A floor robot's dust drawer slides in from behind, and this piece covers its rear, where the fan sits. In mm from the floor under the robot's centre (y forward, z up): the drawer's base ends at z 20.5, radius 168.9, with a lip 1.8 high at radius 166.7 for |x| < 60. Its posts at (±71.5, −133.5) bring 2.9 screws up to z 62. The bay is 81.1 to each side, flaring from y −131 to 102.7 at y −162.8, under a catch at z 78.8. The bin ends at y −99.

The fan's upright plate, 68 × 54.8 × 2, stands at y −102.5, z 47.9; its air, drawn through a 24 eye, must get out behind. A latch, 24 × 21, at (0, −152.8) sinks 2.7 on a 7 mm spring. Its 4.4 stem comes down to z 61.8, where a screw with a 6 mm washer keeps the spring from pushing it out. At y −110, z 25.5, sprung pins reach in to x −80 and touch a contact block. Weight here lifts the robot's nose. 50,000 yearly.

This is a thin hood, open in front and below, that has to let air out and carry the latch. I mould it in ABS with 2 mm walls, because weight counts here.

It is 80.7 mm to each side with its top at z 78.5, so it slides clear of bay and catch, and it flares with the bay's mouth.

Twelve slots of 34 × 2.6 mm in the back give 10.5 cm² for the air, more than twice the fan's eye of 4.5 cm². Forks hang 10 mm below the ceiling and hold the fan plate's edges, so the fan needs no screws to the cover.

The latch gets a well with its floor at z 63.8, which seats the spring and stops the travel. Left solid, the well's rear wall and the back would run together 5 mm thick, 3 mm more than the other walls, and this would show as a sink mark outside. So I core them from below with a slot 1.5 mm wide and 26 mm long, close along the back's inside and up to z 76.5; that leaves 2.1 mm of back, 1.2 to 2.2 mm of well and 1.1 to 1.4 mm at each end of the slot. Ribs in ABS are commonly held to 60% of the wall, here 1.2 mm, so the slot's ends may still leave a faint line on the back toward the top. Two bosses come down to the base's posts for the screws.

At the left front edge I cut a ramp, 1.2 mm deep and 3.6 mm long. It catches the sprung pins at x −80 and presses them back as the drawer goes in. A notch then lets them reach their contacts.

CAD program (build123d, mm):

```python
"""Unit cover."""

import math
from build123d import *

SIDES = (1, -1)
WALL = 2.5
THIN = 2.0
DRAFT, TALL_DRAFT = 1.0, 0.55
SHUT_OFF = 3  # the lean of an opening's edge, along which the halves of its mould shut on each other
GATE_SINK = 0.7  # room for the vestige of a gate on a face that seats or runs
PLAY = 0.2
SMALL_BOSS = 4.6
LARGE_PILOT = 2.3
LARGE_BOSS = 6.0
SHELL_R = 169
HEIGHT = 85
RING_Z = 16  # underside of the rim
LEDGE_Z = RING_Z + WALL
SHOULDER_R = 8
BAY_X, BAY_UPPER_X, STEP_Z = 78.5, 81, 20.5
FLARE = [(78.5, -127.8), (102.7, -162.8)]  # the bay's mouth widens along this line
UNIT_GAP = 0.3
BIN_Y = -99
UNIT_TOP = 78.5
UNIT_WALL = 2
UNIT_WELLS = [(66.2, -87), (71.5, -133.5)]
UNIT_WELL_TOP = 60
UNIT_LIP_X = 60
FAN_Z = 47.9
FAN_Y = -101.5
FAN_PLATE = (68, 54.8)
EXHAUST_X, EXHAUST, EXHAUST_Z, EXHAUST_PITCH, EXHAUST_COUNT = 42, (34, 2.6), 34, 6, 6
LATCH_X = 12
LATCH_Y = (-163.3, -142.3)
LATCH_FLOOR = 63.8
CONTACT_Y, CONTACT_Z, CONTACT = -110, 25.5, (8, 10)  # fan contacts
CONTACT_RAMP = (1.2, 3.6)  # depth and length of their lead-in on the unit's cover


def both(*points):
    return [(side * x, y) for x, y in points for side in SIDES]


def around(points):
    """A symmetric outline from its right half, listed from rear to front."""
    return [*points, *[(-x, y) for x, y in reversed(points) if x]]


LATCH_AT = (0, sum(LATCH_Y) / 2)


def outline(points, radius=0):
    with BuildSketch() as sketch:
        turn = sum(a[0] * b[1] - a[1] * b[0] for a, b in zip(points, [*points[1:], points[0]]))
        Polygon(*(points if turn > 0 else points[::-1]), align=None)
        if radius:
            fillet(sketch.vertices(), radius)
    return sketch.sketch


def rect(x0, x1, y0, y1, radius=0):
    return outline([(x0, y0), (x1, y0), (x1, y1), (x0, y1)], radius)


def panel(at, w, h, radius=0):
    return rect(at[0] - w / 2, at[0] + w / 2, at[1] - h / 2, at[1] + h / 2, radius)


def disc(d, at=(0, 0)):
    with BuildSketch() as sketch:
        with Locations(tuple(at)):
            Circle(d / 2)
    return sketch.sketch


def mirrored(sketch):
    """A sketch and its image on the other side."""
    return [sketch, sketch.mirror(Plane.YZ)]


def tapered(sketch, z0, z1, draft=DRAFT):
    """The solids that have the sketch's size at z0 and narrow toward z1; a negative draft widens them."""
    solids = []
    for face in [face for one in (sketch if isinstance(sketch, list) else [sketch]) for face in one.faces()]:
        solid = Solid.extrude(face.moved(Location((0, 0, z0))), (0, 0, z1 - z0))
        sides = [side for side in solid.faces() if abs(side.normal_at().Z) < 0.5]
        solids.append(solid.draft(sides, Plane((0, 0, z0), z_dir=(0, 0, z1 - z0)), draft) if draft else solid)
    return solids


def pad(sketch, z0, z1, draft=DRAFT):
    add(tapered(sketch, z0, z1, draft))


def pocket(sketch, z0, z1, draft=DRAFT):
    add(tapered(sketch, z0, z1, draft), mode=Mode.SUBTRACT)


def bosses(d, z0, z1, places=((0, 0),), draft=DRAFT):
    """Round posts from z0, d across at their tip."""
    pad([disc(d, at) for at in places], z1, z0, -draft)


def holes(d, z0, z1, places=((0, 0),), draft=0):
    pocket([disc(d, at) for at in places], z0, z1, draft)


def roots(*levels, height=1, solid=None):
    """The inside corners where walls of that height or more stand on, or hang from, the flat faces at these levels."""
    skin = solid.faces() if solid else faces()
    floors = [face for face in skin.filter_by(Plane.XY) if any(abs(face.center().Z - z) < 1e-3 for z in levels)]
    walls = [(face.bounding_box(), set(face.edges())) for face in skin]
    corners = []
    for floor in floors:
        z, up = floor.center().Z, floor.normal_at().Z > 0
        rising = [edges for box, edges in walls if (box.max.Z - z if up else z - box.min.Z) >= height]
        corners += [edge for edge in floor.edges() if any(edge in edges for edges in rising)]
    return ShapeList(corners)


def spun(profile):
    """The solid that a profile (r, z), or a sketch of it, sweeps about the z axis."""
    sketch = outline(profile) if isinstance(profile, list) else profile
    return Solid.revolve(sketch.face().rotate(Axis.X, 90), 360, Axis.Z).rotate(Axis.Z, -90)


def along_y(sketch, y0, y1):
    """The solid of a sketch (x, z) from y0 to y1."""
    return Solid.extrude(sketch.face().moved(Plane.XZ.offset(-y0).location), (0, y1 - y0, 0))


def lean(height, draft=TALL_DRAFT):
    return height * math.tan(math.radians(draft))


def bay_outline(half_width, gap=0, front=0):
    """The bay from above, run out past the rim; gap draws it in."""
    (x0, y0), (x1, y1) = FLARE
    knee = y0 + (half_width - x0) * (y1 - y0) / (x1 - x0)
    points = [(x1 - gap, -190), (x1 - gap, y1 - gap / 2), (half_width - gap, knee - gap / 2), (half_width - gap, front - gap)]
    return outline(around(points))


def shell_profile(inset, bottom):
    """The top shell's outside, or a skin so much inside it."""
    top, r = HEIGHT - inset, SHELL_R - inset
    with BuildSketch() as sketch:
        add(outline([(0, bottom), (r + lean(LEDGE_Z - bottom), bottom), (r - lean(top - LEDGE_Z), top), (0, top)]))
        fillet(sketch.vertices().group_by(Axis.Y)[-1].sort_by(Axis.X)[-1], SHOULDER_R - inset)
    return sketch.sketch


def fan_guides():
    """Forks that take the edges of the fan's plate."""
    x, y0, y1 = FAN_PLATE[0] / 2 + 0.1, FAN_Y - THIN - 0.1, FAN_Y + 0.1
    return mirrored(outline([(x - 3, y0 - THIN), (x + THIN, y0 - THIN), (x + THIN, y1 + 1.8), (x - 3, y1 + 1.8), (x - 3, y1), (x, y1), (x, y0), (x - 3, y0)]))


def exhaust_slots():
    return [panel((side * EXHAUST_X, EXHAUST_Z + k * EXHAUST_PITCH), *EXHAUST, 1.2) for side in SIDES for k in range(EXHAUST_COUNT)]


def latch_outline(gap=0):
    return rect(-LATCH_X - gap, LATCH_X + gap, LATCH_Y[0] - gap, LATCH_Y[1] + gap, 2 + gap)


def unit_cover_skin(inset=0, front=BIN_Y):
    """The cover's outside, or a skin so much inside it. Its flares lean with the edges of the shell's opening."""
    gap, top = UNIT_GAP + inset, UNIT_TOP - inset
    sides = tapered(rect(gap - BAY_UPPER_X, BAY_UPPER_X - gap, -190, front - gap), STEP_Z, top, TALL_DRAFT)[0]
    return (sides + tapered(bay_outline(BAY_X, gap, CONTACT_Y), STEP_Z, top, SHUT_OFF)[0]) & spun(shell_profile(inset, 0))


def contact_notch():
    return tapered(panel((-BAY_UPPER_X, CONTACT_Y), 7, CONTACT[0] + 0.1), CONTACT_Z + CONTACT[1] / 2 + 0.1, STEP_Z - 1, -SHUT_OFF)[0]


def contact_ramp():
    """Cut from the cover's front edge: it presses the sprung contacts back as the unit slides in."""
    (depth, length), x, y = CONTACT_RAMP, UNIT_GAP - BAY_UPPER_X, BIN_Y - UNIT_GAP
    return tapered(outline([(x - depth, y - 2 * length), (x + 2 * depth, y + length), (x - depth, y + length)]), STEP_Z, HEIGHT, -TALL_DRAFT)[0]


with BuildPart() as cover:
    add(unit_cover_skin())
    add(unit_cover_skin(UNIT_WALL, 0), mode=Mode.SUBTRACT)
    pad(rect(-LATCH_X - 2.2, LATCH_X + 2.2, LATCH_Y[0] - 3.8, LATCH_Y[1] + 2.2), UNIT_TOP - 1, LATCH_FLOOR - THIN, TALL_DRAFT)
    bosses(LARGE_BOSS, UNIT_TOP - 1, UNIT_WELL_TOP + THIN, both(UNIT_WELLS[1]), TALL_DRAFT)
    ceiling = UNIT_TOP - UNIT_WALL
    back = cover.faces().filter_by(GeomType.CONE).sort_by(SortBy.AREA)[-2]  # its inside
    corners = back.edges().filter_by_position(Axis.Z, STEP_Z + 1, ceiling - 1)  # where the flares and the latch's well meet it
    fillet(roots(ceiling).filter_by_position(Axis.Y, -SHELL_R, BIN_Y - 2) + corners, UNIT_WALL / 2)
    lead_in = spun([(0, STEP_Z), (SHELL_R - UNIT_WALL + 0.5, STEP_Z), (SHELL_R - UNIT_WALL - 0.5, STEP_Z + 1), (0, STEP_Z + 1)])  # onto the base's lip
    add(lead_in & tapered(rect(-UNIT_LIP_X - 2, UNIT_LIP_X + 2, -200, 0), 0, HEIGHT, 0)[0], mode=Mode.SUBTRACT)
    pad(fan_guides(), UNIT_TOP - 1, UNIT_TOP - 12, TALL_DRAFT)
    pad(panel((0, FAN_Y - 1), FAN_PLATE[0] + 1, 1.6), UNIT_TOP - 1, FAN_Z + FAN_PLATE[1] / 2 + PLAY)  # keeps the fan down
    pad(panel((2.4 - BAY_UPPER_X, CONTACT_Y), 1.8, CONTACT[0] + 4), STEP_Z, UNIT_TOP - 1, -TALL_DRAFT)  # seat of the contact pads
    holes(LARGE_PILOT, UNIT_WELL_TOP + THIN, ceiling, both(UNIT_WELLS[1]), TALL_DRAFT)
    pocket(latch_outline(PLAY), LATCH_FLOOR, HEIGHT, -TALL_DRAFT)
    pocket(panel((0, LATCH_Y[1]), 5, 2 * GATE_SINK, 0.5), LATCH_FLOOR, HEIGHT, -TALL_DRAFT)  # clears the latch's gate
    holes(SMALL_BOSS + 0.4, LATCH_FLOOR - 3, LATCH_FLOOR, [LATCH_AT])
    coring = disc(2 * (SHELL_R - UNIT_WALL) - 1) - disc(2 * (SHELL_R - UNIT_WALL) - 4)
    pocket(coring & rect(-LATCH_X - 1, LATCH_X + 1, -SHELL_R, 0), LATCH_FLOOR - 2 * THIN, ceiling, TALL_DRAFT)  # parts the latch's well from the back, which would sink
    add([contact_notch(), contact_ramp()], mode=Mode.SUBTRACT)
    add([along_y(slot, -175, -150) for slot in exhaust_slots()], mode=Mode.SUBTRACT)

result = cover.part
```
